This former carries and separates the two windings of a 240 V to 12 V safety transformer: 560 turns of wire 0.566 mm over its enamel, and 30 turns of 2.07 mm wire. From its centre, a steel tongue of 28 × 52 mm passes through it along x, in core windows 42 mm long whose outer walls are 28 mm to each side; above and below there is at least 39.8 mm to the case. A 0.9 mm cover closes each side, with equally thick lips that lap the former's two ends by 4 mm inside the windows, and a 1 mm rib that reaches 2.8 mm into whatever parts the windings. Three 1.2 × 9 mm solder pins and the leads of a thermal fuse, taped to the outside of the mains winding, belong at the mains end. The windings may reach 130 °C, and 20,000 formers are needed a year.

Thin walls, hot wire and mains voltage lead to flame-retardant, glass-filled PA6, injection moulded.

- The mains chamber is 18.8 mm wide, for 18 layers of 32 turns; the other is 14.9 mm, for 5 layers of 6. Both have at least 11.6 mm of depth, and the deeper winding takes up 11.
- The 3.6 mm divider has a groove 3 mm deep all round. It takes the covers' ribs and lengthens the surface path between windings.
- Flanges of 53.8 × 79 mm leave 1.1 mm a side for the covers.
- Lead slots reach down to the tube, so the first turn's lead need not climb past the layers. A shelf keeps it off the core.
- Three posts grip the pins for 3.6 mm, and a shallow notch between the lead slots passes the fuse's leads.
- Chamber walls have 0.5° of draft towards two jaws. The bore widens from its middle towards a slide at each end.

CAD program (build123d, mm):

```python
"""Bobbin."""

from functools import cache
from math import radians, tan
from build123d import *

PLAY = 0.1
FINE_DRAFT = 0.6
WALL = 2.2
BOX_Z = 72.5
SEAT_H = 0.7
CORE, STACK = 84, 52
TONGUE = CORE / 3
CORE_Z = BOX_Z - WALL - SEAT_H - STACK / 2
PRIMARY_W = 18.8
SECONDARY_W = 14.9
BORE, BORE_R = (TONGUE + 0.3, STACK + 0.4), 0.5
TUBE = (30.6, 55.2)
TUBE_R = 1.5
FLANGE, FLANGE_R, FLANGE_T = (53.8, 79), 4, 1.1  # 11.6 is free between tube and shroud
DIVIDER_T, GROOVE_W, GROOVE_DEPTH, BOBBIN_DRAFT = 3.6, 1, 3, 0.5
BOBBIN_L = PRIMARY_W + DIVIDER_T + SECONDARY_W + 2 * FLANGE_T
PRIMARY_X, SECONDARY_X, DIVIDER_X = -(SECONDARY_W + DIVIDER_T) / 2, (PRIMARY_W + DIVIDER_T) / 2, (PRIMARY_W - SECONDARY_W) / 2
SLOT_W, SLOT_Y, FUSE_SLOT_W, FUSE_SLOT_H = 4.4, 9, 7, 2.5  # the lead slots go down to the tube
SHELF_L, SHELF_T = 4.5, 1.1  # keeps the start leads off the core
TAG_D = 1.2
TAG_GRIP = 3.6
TAG_Z = -32.5
TAG_PITCH = 2 * SLOT_Y
TAG_POST = 3.6
UP, DOWN = (Align.CENTER, Align.CENTER, Align.MIN), (Align.CENTER, Align.CENTER, Align.MAX)
AT_CORE = Pos(0, 0, CORE_Z)
AT_TAGS = [AT_CORE * Pos(-BOBBIN_L / 2 - SHELF_L + TAG_GRIP, k * TAG_PITCH, TAG_Z) * Rot(0, -90, 0) for k in (-1, 0, 1)]


def slope(degrees):
    return tan(radians(degrees))


def peaked(width, height, radius):
    """A rounded rectangle whose top and bottom fall away from y = 0, where the mould's jaws part."""
    w, h, fall = width / 2, height / 2, width / 2 * slope(FINE_DRAFT)
    with BuildSketch() as outline:
        Polygon((w, fall - h), (w, h - fall), (0, h), (-w, h - fall), (-w, fall - h), (0, -h), align=None)
        fillet(outline.vertices().filter_by(lambda v: abs(v.X) > 1), radius)
    return outline.sketch


def gap(x, width):
    """The room between two of the bobbin's walls, which widens toward each jaw."""
    w, far, wide = width / 2, CORE / 2, width / 2 + CORE / 2 * slope(BOBBIN_DRAFT)
    with BuildPart() as room:
        with BuildSketch(), Locations((x, 0)):
            Polygon((w, 0), (wide, far), (-wide, far), (-w, 0), (-wide, -far), (wide, -far), align=None)
        extrude(amount=CORE / 2, both=True)
    return room.part


@cache
def bobbin_gaps():
    """Both winding chambers, and the groove in the divider that takes the shrouds' ribs."""
    with BuildPart() as chambers:
        add([gap(PRIMARY_X, PRIMARY_W), gap(SECONDARY_X, SECONDARY_W)])
        with BuildSketch(Plane.YZ):
            add(peaked(*TUBE, TUBE_R))
        extrude(amount=CORE, both=True, mode=Mode.SUBTRACT)
    with BuildPart() as groove:
        add(gap(DIVIDER_X, GROOVE_W))
        with BuildSketch(Plane.YZ):
            add(peaked(FLANGE[0] - 2 * GROOVE_DEPTH, FLANGE[1] - 2 * GROOVE_DEPTH, FLANGE_R))
        extrude(amount=CORE, both=True, mode=Mode.SUBTRACT)
    return chambers.part + groove.part


@cache
def make_bobbin():
    under, slot = -TUBE[1] / 2, (FLANGE[1] - TUBE[1]) / 2
    with BuildPart() as bobbin:
        with BuildSketch(Plane.YZ):
            add(peaked(*FLANGE, FLANGE_R))
        extrude(amount=BOBBIN_L / 2, both=True)
        add(bobbin_gaps(), mode=Mode.SUBTRACT)
        with BuildSketch(Plane.YZ):
            RectangleRounded(*BORE, BORE_R)
        extrude(amount=BOBBIN_L / 2, both=True, taper=-BOBBIN_DRAFT, mode=Mode.SUBTRACT)
        with Locations((0, 0, under)), GridLocations(BOBBIN_L, 2 * SLOT_Y, 2, 2):
            Box(4 * FLANGE_T, SLOT_W, slot, align=DOWN, mode=Mode.SUBTRACT)
        with Locations((-BOBBIN_L / 2, 0, under - slot)):
            Box(4 * FLANGE_T, FUSE_SLOT_W, FUSE_SLOT_H, align=UP, mode=Mode.SUBTRACT)
        for side in (-1, 1):
            with BuildSketch(Plane.YZ.offset(side * BOBBIN_L / 2)):
                with Locations((0, under + SHELF_T / 2)):
                    Rectangle(2 * TAG_PITCH + TAG_POST, SHELF_T)
                if side < 0:
                    with Locations((0, (under + TAG_Z - TAG_POST / 2) / 2)), GridLocations(TAG_PITCH, 0, 3, 1):
                        Rectangle(TAG_POST, under - TAG_Z + TAG_POST / 2)
            extrude(amount=side * SHELF_L, taper=FINE_DRAFT)
        with Locations(*[AT_CORE.inverse() * place for place in AT_TAGS]):
            Cylinder((TAG_D - PLAY) / 2, TAG_GRIP, align=UP, mode=Mode.SUBTRACT)
    return bobbin.part


result = make_bobbin()
```
